A laser scanner on a rover stands between two radio antennas. One piece is to seat the scanner and hold both antennas upright. Positions are in mm from the scanner's axis, at the top of the deck; the nose is at -y.
- Scanner: 80 across, its camera nose reaching y = -42; M4 threads, 8 deep, at (±20, ±18) in its foot.
- Deck: 3 thick, with M4 clearance holes on the same pattern and two 11 holes at (±33, -19.8).
- M4 x 16 screws come from below the deck.
- Antennas: blades 20 x 5 x 171, with a 4.5 hole 8 above the foot. They stand 84 from the axis, 31 degrees forward of the x axis on each side, edge-on to the scanner.
- Antenna tips: no higher than 240.
- Each antenna has a 2 mm lead that must reach the underside of the deck without hanging loose.
- Wet tunnels; 20 pieces a year.

Two slanting arms with a lead channel through each would take several set-ups to mill, and 20 a year don't pay for a mould. Printing in PA12 makes them in one piece with the base.

The base is 110 x 76 x 8 mm. With the 3 mm deck, that leaves an M4 x 16 screw 5 mm of thread in the scanner, short of the bottom of its 8 mm holes. The arms are 12 mm thick and start 44 mm from the axis, 4 mm outside the scanner's round body.

Each arm ends in a fork with its floor 44 mm up, so the tips stand at 215 mm. The slot is 5.4 mm wide for the 5 mm blade, and leaves 3.3 mm cheeks. An M4 bolt crosses it, and a hexagonal pocket keeps the nut from turning.

A 4 mm channel runs at 45 degrees from the fork's floor down through a 10.4 mm spigot. The two spigots locate the cradle in the deck's holes and guide the leads through.

CAD program (CadQuery, mm):

```python
"""Cradle."""

import math
import cadquery as cq

PLATE = 3.04
CLEAR = {3: 3.4, 4: 4.5, 5: 5.5, 6: 6.6, 8: 9}
SCANNER_SCREWS = [(x, y) for x in (-20, 20) for y in (-18, 18)]
CRADLE, CRADLE_ARM_T, FORK_FLOOR, FORK_TOP = (110, 76, 8), 12, 44, 60
BLADE_R = 84
BLADE_TURN = 31
BLADE_W = 20
BLADE_T = 5
BLADE_WAYS = (BLADE_TURN - 180, -BLADE_TURN)
AERIAL_LEAD, AERIAL_WAY = 2, ((BLADE_R, FORK_FLOOR), (40, 0))  # radius and height of the channel's ends
SPIGOT_R, SPIGOT_HOLE, NUT_SUNK = AERIAL_WAY[1][0] - PLATE / 2, 11, 1.5  # two spigots locate the cradle and line the leads' holes
SIDES = (-1, 1)

FORK_PIN = (FORK_FLOOR + FORK_TOP) / 2


def on_fork(side, sunk=0):
    """Where the bolt of an antenna leaves its fork, on an arm along +x."""
    return cq.Plane((BLADE_R, side * (CRADLE_ARM_T / 2 - sunk), FORK_PIN), (0, 0, 1), (0, side, 0))


def turned(body, way):
    return body.rotate((0, 0, 0), (0, 0, 1), way)


inner, outer = BLADE_R - BLADE_W / 2, BLADE_R + BLADE_W / 2
cradle = (
    cq.Workplane("XY")
    .box(*CRADLE, centered=(True, True, False))
    .edges("|Z")
    .fillet(8)
    .faces(">Z")
    .workplane(origin=(0, 0, CRADLE[2]))
    .pushPoints(SCANNER_SCREWS)
    .hole(CLEAR[4])
)

arm = (
    cq.Workplane("XZ")
    .polyline([(44, 0), (60, 0), (outer, FORK_FLOOR - 2), (outer, FORK_TOP), (inner, FORK_TOP), (inner - 2, FORK_FLOOR + 4), (44, 16)])
    .close()
    .moveTo(BLADE_R, FORK_PIN)
    .circle(CLEAR[4] / 2)
    .extrude(CRADLE_ARM_T / 2, both=True)
)
slot = (
    cq.Workplane("XZ")
    .moveTo(BLADE_R, FORK_FLOOR + BLADE_W / 2)
    .rect(2 * BLADE_W, BLADE_W)
    .extrude(BLADE_T / 2 + 0.2, both=True)
)
arm = arm.cut(slot)

spigot = cq.Workplane("XY").moveTo(SPIGOT_R, 0).circle(SPIGOT_HOLE / 2 - 0.3).extrude(-PLATE)

top, foot = (cq.Vector(r, 0, z) for r, z in AERIAL_WAY)
lead = (
    cq.Workplane(cq.Plane(top + (top - foot).normalized() * AERIAL_LEAD, (0, 1, 0), foot - top))
    .circle(AERIAL_LEAD)
    .extrude((top - foot).Length + 3 * PLATE)
)

for way, nut_side in zip(BLADE_WAYS, SIDES):
    nut = (
        cq.Workplane(on_fork(nut_side, NUT_SUNK))
        .polygon(6, 2 * 3.7 / math.cos(math.radians(30)))
        .extrude(NUT_SUNK)
    )
    cradle = (
        cradle.union(turned(arm.cut(nut), way))
        .union(turned(spigot, way))
        .cut(turned(lead, way))
    )

result = cradle
```
